- Upper visible cover of a golf trolley's folding handle. Metal spars inside carry the hand's 150 N; the cover takes knocks.
- Datum: handle's hinge axis; x toward the grip, z up with the handle folded, mm.
- Hinge knuckle: three 4.8 mm screws from above at x 114, y 0 and x 124, y ±46, seat z 33. It meets the cover in an arc of radius 170 about x 268.
- Lower cover: joint line falls from z 24 at x 91 to z −17 at x 481. Eight 4.2 mm screws from below, x 229, 296, 371, 440, y ±61.
- Console: a tray 101 wide from x 274 rearward. Its 3 mm flange is clamped at the last six screws. From x 456 it widens to a yoke, 150 wide, and the cover's rim band runs on along the yoke's sides to x 474.
- Card lid: 4 mm pivots at x 346, z 28.5, out to y ±55, to be held down.
- Nameplate: 77 x 36 x 1.5, on top.
- Sun, rain. 2,000 a year.

This is the face the player looks at, out in the sun, so it is moulded in ASA, which keeps its colour without paint. With the spars carrying the hand's load, a 2.5 mm wall is enough.

The shell is a flat dome with a window, 103 mm wide, for the console. What remains beside it are two prongs that hold the last six screws. Their bosses end on the console's flange and clamp it. Small cones under the two front bosses find sockets in the lower cover and line up the joint.

A short rib in each prong ends 0.2 mm above the card lid's pivot and keeps it in its notch, which saves a separate pin. The three knuckle screws sit in shallow wells, so their heads stand only about 1 mm proud. Between them and the window, a hollow surrounds a raised island for the nameplate. The mould's parting follows the sloping rim, where a band 3.5 mm high hides the line.

The part in FreeCAD (millimetres):

```python
"""Handle top. The handle's hinge axis lies at x -436, z 272 here; x points toward the grip, z up."""

import math

import FreeCAD as App
import Part
from FreeCAD import Vector


def tan(angle):
    return math.tan(math.radians(angle))


DRAFT = 0.6  # on ribs and bosses
WALL_DRAFT = 1.5
SPIGOT_LENGTH = 1.5
BIG = 900  # reaches past any piece
PILOT = {2.9: 2.2, 3.5: 2.9, 4.2: 3.4, 4.8: 3.95}  # holes that thread-forming screws cut into
CLEAR = {2.9: 3.2, 3.5: 3.9, 4: 4.5, 4.2: 4.6, 4.8: 5.3, 5: 5.5, 6: 6.6}
SIDES = (-1, 1)  # left, right
BAND = 3.5
HANDLE = [(-345, 70, 279, 296, 316.5), (-280, 73, 277, 295, 319), (-220, 75, 274, 292, 319), (-160, 76, 267, 287, 316), (-99, 76, 258, 279, 309), (-39, 76, 249, 269, 296), (45, 75, 236, 255, 278)]
HANDLE_WALL, HANDLE_END, PRONG, HANDLE_SEAM = 2.5, 20, 38, (-168, 170)  # the seam to the knuckle is an arc in plan: centre and radius
DISH, DISH_Z, ISLAND, ISLAND_Z = (-294, 44), 309, (-252, 23), 315.5
CONSOLE_FROM, CONSOLE_HALF, CONSOLE_CORNER = -162, 51, 12
HANDLE_BOLTS, BOLT_WELL = [(-312, -46), (-322, 0), (-312, 46)], 314
HANDLE_SCREWS = [(x, s * 61) for x in (-207, -140, -65, 4) for s in SIDES]
TRAY_SIDE, TRAY_TOP = CONSOLE_HALF - 0.6, 315  # the console's side wall, which leans out by its draft below that height
TONGUE = (-215, TRAY_SIDE + 10 * tan(DRAFT), 285, TRAY_TOP - 10)  # end, half width, bottom, top
LID_HINGE = (-90, 300.5)
FLANGE_LINE = ((-162, 288), (21, 259))  # the console's flange between the handle's shells


def outline(corners):
    """A face in XY through corners (x, y) or (x, y, radius)."""
    turns = []
    for before, here, after in zip(corners[-1:] + corners[:-1], corners, corners[1:] + corners[:1]):
        p = Vector(*here[:2])
        if len(here) < 3 or not here[2]:
            turns.append((p,))
            continue
        a, b = ((Vector(*q[:2]) - p).normalize() for q in (before, after))
        half = math.acos(a.dot(b)) / 2
        reach = here[2] / math.tan(half)
        turns.append((p + a * reach, p + (a + b).normalize() * (here[2] / math.sin(half) - here[2]), p + b * reach))
    edges = []
    for turn, following in zip(turns, turns[1:] + turns[:1]):
        if len(turn) > 1:
            edges.append(Part.Arc(*turn).toShape())
        if (following[0] - turn[-1]).Length > 1e-6:
            edges.append(Part.makeLine(turn[-1], following[0]))
    return Part.Face(Part.Wire(edges))


def inset(corners, by):
    """The same corners with every side moved inward; radii follow."""
    sense = math.copysign(1, sum(a[0] * b[1] - a[1] * b[0] for a, b in zip(corners, corners[1:] + corners[:1])))
    out = []
    for before, here, after in zip(corners[-1:] + corners[:-1], corners, corners[1:] + corners[:1]):
        p = Vector(*here[:2])
        a, b = (p - Vector(*before[:2])).normalize(), (Vector(*after[:2]) - p).normalize()
        q = p + Vector(-a.y - b.y, a.x + b.x, 0) * (sense * by / (1 + a.dot(b)))
        radius = max(here[2] - by * math.copysign(1, sense * a.cross(b).z), 0.3) if len(here) > 2 and here[2] else 0
        out.append((q.x, q.y, radius))
    return out


def rectangle(x0, x1, y0, y1, r=0):
    return [(x0, y0, r), (x1, y0, r), (x1, y1, r), (x0, y1, r)]


def prism(corners, z0, z1, draft=0):
    """An outline that has its sizes at z0 and narrows toward z1 (or widens, if the draft is negative)."""
    face = outline(corners).translated(Vector(0, 0, z0))
    if not draft:
        return face.extrude(Vector(0, 0, z1 - z0))
    far = outline(inset(corners, abs(z1 - z0) * tan(draft))).translated(Vector(0, 0, z1))
    return Part.makeLoft([face.OuterWire, far.OuterWire], True, True)


def across(corners, y0=-BIG / 2, y1=BIG / 2):
    """A side view, corners (x, z), drawn through from y0 to y1."""
    points = [Vector(x, y0, z) for x, z in corners]
    return Part.Face(Part.makePolygon(points + points[:1])).extrude(Vector(0, y1 - y0, 0))


def block(x0, x1, y0, y1, z0, z1, r=0, draft=0):
    return prism(rectangle(x0, x1, y0, y1, r), z0, z1, draft)


def rib(x0, x1, y0, y1, tip, root, r=0):
    """A wall with its sizes at the tip, growing toward its root."""
    return block(x0, x1, y0, y1, tip, root, r, -DRAFT)


def peg(x, y, z0, z1, d, draft=0):
    """A round of diameter d at z0 that narrows toward z1."""
    base, way, height = Vector(x, y, z0), Vector(0, 0, math.copysign(1, z1 - z0)), abs(z1 - z0)
    if draft:
        return Part.makeCone(d / 2, d / 2 - height * tan(draft), height, base, way)
    return Part.makeCylinder(d / 2, height, base, way)


def cored(x, y, mouth, end, d):
    """A deep hole, tapered for its core pin."""
    return peg(x, y, mouth, end, d + 0.15, DRAFT)


def boss(x, y, tip, root, d, bore=0):
    """A screw boss, cored for its whole length."""
    post = peg(x, y, tip, root, d, -DRAFT)
    return post.cut(cored(x, y, tip, root, bore)) if bore else post


def spigot(x, y, level, screw):
    """A cone under a boss of an upper shell, which finds the lower one."""
    return peg(x, y, level + 0.5, level - SPIGOT_LENGTH, screw + 2.6, 8)


def pair(shape):
    """A feature and its mirror image across y = 0."""
    return [shape, shape.mirror(Vector(0, 0, 0), Vector(0, 1, 0))]


def through(rows, places):
    """Rows at the given places (first column), on smooth curves that pass through the given rows and never overshoot them."""
    rates = [[(v - u) / (b[0] - a[0]) for u, v in zip(a, b)] for a, b in zip(rows, rows[1:])]
    slopes = [rates[0], *([2 * p * q / (p + q) if p * q > 0 else 0 for p, q in zip(a, b)] for a, b in zip(rates, rates[1:])), rates[-1]]
    out = []
    for x in places:
        k = max([0] + [i for i in range(len(rows) - 1) if rows[i][0] <= x])
        h = rows[k + 1][0] - rows[k][0]
        t = (x - rows[k][0]) / h
        out.append([(1 + 2 * t) * (1 - t) ** 2 * a + t * (1 - t) ** 2 * h * p + t * t * (3 - 2 * t) * b + t * t * (t - 1) * h * q
                    for a, b, p, q in zip(rows[k], rows[k + 1], slopes[k], slopes[k + 1])])
    return out


def stations(rows, step):
    x0, x1 = rows[0][0], rows[-1][0]
    count = round((x1 - x0) / step)
    return through(rows, [x0 + (x1 - x0) * k / count for k in range(count + 1)])


def curve(points):
    """A smooth edge that passes point k at parameter k."""
    spline = Part.BSplineCurve()
    spline.interpolate(Points=list(points), Parameters=[float(k) for k in range(len(points))])
    return spline.toShape()


def clamped_curve(points, start, end):
    """A smooth edge that passes point k at parameter k, with the given derivatives at its ends."""
    last = len(points) - 1
    # a sixth of the second derivative at each point, from a tridiagonal system
    bends = [points[1] - points[0] - start]
    bends += [a - b * 2 + c for a, b, c in zip(points, points[1:], points[2:])]
    bends.append(end - points[-1] + points[-2])
    pivots = [2.0]
    for k in range(1, last + 1):
        pivots.append((4 if k < last else 2) - 1 / pivots[k - 1])
        bends[k] = bends[k] - bends[k - 1] * (1 / pivots[k - 1])
    bends[last] = bends[last] * (1 / pivots[last])
    for k in range(last - 1, -1, -1):
        bends[k] = (bends[k] - bends[k + 1]) * (1 / pivots[k])
    poles = [points[0], points[0] + start * (1 / 3)]
    poles += [points[k] - bends[k] for k in range(1, last)]
    poles += [points[-1] - end * (1 / 3), points[-1]]
    spline = Part.BSplineCurve()
    spline.buildFromPolesMultsKnots(poles, [4] + [1] * (last - 1) + [4], [float(k) for k in range(last + 1)], False, 3)
    return spline.toShape()


def sunk(grid, wall):
    """A net of points, moved square to its surface by wall. Its four edges keep to their planes."""
    if not wall:
        return grid
    sections, lines = [curve(line) for line in grid], [curve(line) for line in zip(*grid)]
    out = []
    for i, line in enumerate(grid):
        out.append([])
        for j, p in enumerate(line):
            normal = sections[i].tangentAt(float(j)).cross(lines[j].tangentAt(float(i))).normalize()
            way = Vector(normal.x * (0 < i < len(grid) - 1 and 0 < j < len(line) - 1), normal.y, normal.z * (0 < j < len(line) - 1))
            out[-1].append(p + way * (wall / way.dot(normal)))
    return out


def vault(x, y0, y1, base, high, n):
    """Evenly spaced points on half an oval of fullness n, which leans in from its base for draft."""
    half, lean = (y1 - y0) / 2, tan(2) * (high - base)
    turns = [k * math.pi / 200 for k in range(201)]
    rise = [abs(math.sin(t)) ** (2 / n) if 0 < k < 200 else 0 for k, t in enumerate(turns)]
    fine = [Vector(x, y0 + half - (half - lean * r) * math.copysign(abs(math.cos(t)) ** (2 / n), math.cos(t)), base + (high - base) * r) for t, r in zip(turns, rise)]
    run = [0]
    for a, b in zip(fine, fine[1:]):
        run.append(run[-1] + math.hypot((b.y - a.y) / half, (b.z - a.z) / (high - base)))
    points = [fine[0]]
    for k in range(1, 16):
        s = run[-1] * k / 16
        i = max(m for m, r in enumerate(run) if r <= s)
        points.append(fine[i] + (fine[i + 1] - fine[i]) * ((s - run[i]) / (run[i + 1] - run[i])))
    return points + [fine[-1]]


def dome(rows, wall=0, past=0, band=0, step=14):
    """Half of a hollow link along x, above its parting line. Rows: x, y0, y1, parting height, crown height, fullness,
    and how far a band along the parting stands proud. With wall: the room inside, which reaches past the parting."""
    rows = stations(rows, step)
    wires = []
    for (_, _, _, mid, _, _, proud), line in zip(rows, sunk([vault(x, y0, y1, mid + band, high, n) for x, y0, y1, mid, high, n, _ in rows], wall)):
        if wall:
            line = [line[0] + Vector(0, 0, 0.4), *line[1:-1], line[-1] + Vector(0, 0, 0.4)]
            steps = [((band + past) * tan(WALL_DRAFT), -past)]
        else:
            steps = [(proud, band - 0.6), (proud + 0.1, 0)]
        start, end = (Vector(0, tan(2), way).normalize() * (line[1] - line[0]).Length for way in (1, -1))
        rim = [line[-1], *(Vector(line[-1].x, line[-1].y + out, mid + up) for out, up in steps), *(Vector(line[0].x, line[0].y - out, mid + up) for out, up in steps[::-1]), line[0]]
        wires.append(Part.Wire([clamped_curve(line, start, end), *(Part.makeLine(a, b) for a, b in zip(rim, rim[1:]))]))
    return Part.makeLoft(wires, True, False, False, 8)


def handle_body(wall=0, past=0):
    rows = [(x, -half, half, mid, top, 4, 1.4) for x, half, bottom, mid, top in HANDLE]
    return dome(rows, wall, past, BAND, step=20)


def handle_parting(x):
    return through(HANDLE, [x])[0][3]


def flange_level(x):
    (x0, z0), (x1, z1) = FLANGE_LINE
    return z0 + (z1 - z0) * (x - x0) / (x1 - x0)


def by_flange(up):
    """All that lies above the console's flange, up from its underside."""
    return across([(-400, flange_level(-400) + up), (200, flange_level(200) + up), (200, 430), (-400, 430)])


def handle_ends():
    """What is cut from the shell's two ends."""
    lean, x = tan(WALL_DRAFT), HANDLE_SEAM[0]
    front = block(-400, -300, -100, 100, 230, 330).cut(peg(x, 0, 256, 336, 2 * (HANDLE_SEAM[1] - 0.1), 1))
    return [front, across([(HANDLE_END + 50 * lean - 1, 209), (HANDLE_END - 50 * lean - 1, 309), (80, 309), (80, 209)])]


def dish(grow=0):
    """The hollow in the handle's top, round the badge's island."""
    (x, half), (island_x, island_half) = DISH, ISLAND
    hollow = prism(inset([(x, -half, half - 1), (-120, -half), (-120, half), (x, half, half - 1)], -grow * 0.55), DISH_Z - grow, 330, -30)
    return hollow.cut(prism(inset([(island_x, -island_half, island_half - 1), (-100, -island_half), (-100, island_half), (island_x, island_half, island_half - 1)], grow * 0.6), DISH_Z - grow, ISLAND_Z - grow, 25))


def console_window():
    return block(CONSOLE_FROM - 0.4, 90, -CONSOLE_HALF - 0.4, CONSOLE_HALF + 0.4, 330, 250, CONSOLE_CORNER + 1, -DRAFT)


def bolt_wells(grow=0):
    return [peg(x, y, BOLT_WELL - grow, 330, 10 + 2 * grow, -3) for x, y in HANDLE_BOLTS]


top = handle_body().cut(dish())
inside = [boss(x, y, TONGUE[3], 330, 9.6) for x, y in HANDLE_BOLTS] + bolt_wells(HANDLE_WALL) + [rib(-266, -264.4, y - 8, y + 8, TONGUE[3], DISH_Z - 1) for y in (-34, 34)]
inside += [boss(x, y, handle_parting(x) + 1, 330, 8.2, PILOT[4.2]) if x < CONSOLE_FROM else boss(x, y, flange_level(x) + 2, 330, 8.4, PILOT[4.2]).common(by_flange(3)) for x, y in HANDLE_SCREWS]
inside += pair(rib(LID_HINGE[0] - 3, LID_HINGE[0] + 3, CONSOLE_HALF, CONSOLE_HALF + 4, LID_HINGE[1] + 2.2, 330))  # over the lid's pivots
top = top.cut(handle_body(HANDLE_WALL, 1).cut(dish(HANDLE_WALL)).cut(inside))
top = top.cut([*handle_ends(), console_window(), *bolt_wells()])
top = top.fuse(pair(across([(x, handle_parting(x) + up) for x, up in ((HANDLE_END - 5, 0.2), (PRONG, 0.2), (PRONG - 1, 3), (HANDLE_END - 5, 3))], 74.6, 76.6)))  # the band runs on over the yoke
top = top.cut([cored(x, y, TONGUE[3] - 1, BOLT_WELL + 1, CLEAR[4.8]) for x, y in HANDLE_BOLTS])
top = top.fuse([spigot(x, y, handle_parting(x) + 1, 4.2).cut(peg(x, y, 330, 250, PILOT[4.2] + 0.15)) for x, y in HANDLE_SCREWS if x < CONSOLE_FROM])

result = top.removeSplitter()
Part.show(result)
```
